Four spools that cradle a 228.6 mm square glass plate, corner-down, are carried by this part, which stands in a 4 mm base and lets light through to the plate. From the middle of its foot, x sideways and z up, the spools seat on its front face at (±23.5, 64.5) and (±63.5, 104.5), each with a spigot 5.96 mm across and 1.5 mm long, an M3 screw and a nut behind; the plate hangs 2.5 mm in front with its tip at z = 46, its edges 3 mm from the spool axes, and nothing may touch the tip or stand behind the glass more than 5 mm in. It is cemented into base mortises 30.2 × 4.2 mm at x = ±35 and to crossing gussets 4 mm thick and 62 mm high at x = ±68, whose 4.2 mm slots open upward from z = 30.8, and it carries 3.4 N of plate, plus 3.5 N fore and aft on the upper spool pair in a tilt of 17 degrees, from which the loaded stand still rights itself; 300 a year.

The mortises and gusset slots call for 4 mm sheet, and light must pass, so it is laser-cut from clear acrylic.

Each spool gets a lug with a 4.5 mm end radius. Only 1.5 mm of it stands behind the glass. Between the lugs the outline is cut back parallel to the plate's edge, and a central notch clears the tip by 19 mm. Its root has a 2 mm radius, because a sharp inside corner starts cracks in acrylic.

The spigots need closer location than screw holes give. Sockets 6 mm across and 1.7 mm deep are drilled in one jig; they leave 0.02 mm each way and do not bottom. Around each socket 1.5 mm of lug remains.

Slots 4.2 mm wide open downward to z = 31 and cross the gussets. Two tabs 3.5 mm long end inside the base. Four spare 3.4 mm holes are also cut.

CAD program (CadQuery, mm):

```python
"""Upright, drawn lying flat: Y is the brief's z, up from the foot, and the front face is at Z = SHEET."""

import cadquery as cq

SHEET = 4
JOINT_PLAY = 0.2  # over the gauged sheet; 0.1 a side draws the cement in and holds it
JOINT_W = SHEET + JOINT_PLAY
TAB_H = 3.5  # tabs end clear of the bench
UPRIGHT_TAB, UPRIGHT_TAB_PITCH = 30, 70
UPRIGHT_W = 164
SHOULDER_H = 87.5
NOTCH_H, NOTCH_R = 26, 2
EASE_R = 1
LUG_R = 4.5  # round end of a lug behind its spool
LOW_X, LOW_H, POST_STEP = 23.5, 64.5, 40
HIGH_X, HIGH_H = LOW_X + POST_STEP, LOW_H + POST_STEP
POSTS = [(-HIGH_X, HIGH_H), (-LOW_X, LOW_H), (LOW_X, LOW_H), (HIGH_X, HIGH_H)]
UPRIGHT_HOLE = 3.4  # ISO 273 clearance for M3
SOCKET_D, SOCKET_DEPTH, DRILL_POINT = 6, 1.7, 118  # a drilled socket locates each spool
SPARE_PITCH, SPARE_H = (104, 30), 32
GUSSET_PITCH = 136
GUSSET_H = 62
HALVING_H = GUSSET_H / 2

side, notch_x, relief_x = UPRIGHT_W / 2, LOW_X - LUG_R, HIGH_X - LUG_R
shoulder = (side, SHOULDER_H)
peak = (HIGH_X, SHOULDER_H + side - HIGH_X)
relief_top = (relief_x, SHOULDER_H)
relief_foot = (relief_x - (SHOULDER_H - LOW_H), LOW_H)
notch_side = (notch_x, NOTCH_H + notch_x)

# One half: shoulder, two lugs, and reliefs parallel to the glass plate's edge
upright = (
    cq.Workplane("XY")
    .polyline([(0, 0), (side, 0), shoulder, peak, (relief_x, HIGH_H), relief_top, relief_foot,
               (notch_x, LOW_H), notch_side, (0, NOTCH_H)])
    .close()
    .extrude(SHEET)
)
for corner in (shoulder, relief_top, relief_foot, notch_side):
    upright = upright.edges(cq.selectors.NearestToPointSelector((*corner, SHEET / 2))).fillet(EASE_R)
upright = (
    upright.mirror("YZ", union=True)
    .edges(cq.selectors.NearestToPointSelector((0, NOTCH_H, SHEET / 2)))
    .fillet(NOTCH_R)
)

lugs = cq.Workplane("XY").pushPoints(POSTS).circle(LUG_R).extrude(SHEET)
spare_holes = (
    cq.Workplane("XY", origin=(0, SPARE_H, 0))
    .rarray(*SPARE_PITCH, 2, 2)
    .circle(UPRIGHT_HOLE / 2)
    .extrude(SHEET)
)

# Tabs into the base, and halving slots open downward
tabs = (
    cq.Workplane("XY", origin=(0, -TAB_H / 2, 0))
    .rarray(UPRIGHT_TAB_PITCH, 1, 2, 1)
    .rect(UPRIGHT_TAB, TAB_H)
    .extrude(SHEET)
)
slots = (
    cq.Workplane("XY", origin=(0, HALVING_H / 2, 0))
    .rarray(GUSSET_PITCH, 1, 2, 1)
    .rect(JOINT_W, HALVING_H)
    .extrude(SHEET)
)
upright = upright.union(lugs).union(tabs).cut(spare_holes).cut(slots)

# Sockets for the spools' spigots, ending in the drill's point
socket_floor = cq.Workplane("XY", origin=(0, 0, SHEET - SOCKET_DEPTH))
sockets = socket_floor.pushPoints(POSTS).circle(SOCKET_D / 2).extrude(SOCKET_DEPTH)
upright = (
    upright.cut(sockets)
    .copyWorkplane(cq.Workplane("XY", origin=(0, 0, SHEET - SOCKET_DEPTH)))
    .pushPoints(POSTS)
    .cskHole(UPRIGHT_HOLE, SOCKET_D, DRILL_POINT, depth=SHEET)
)

result = upright
```
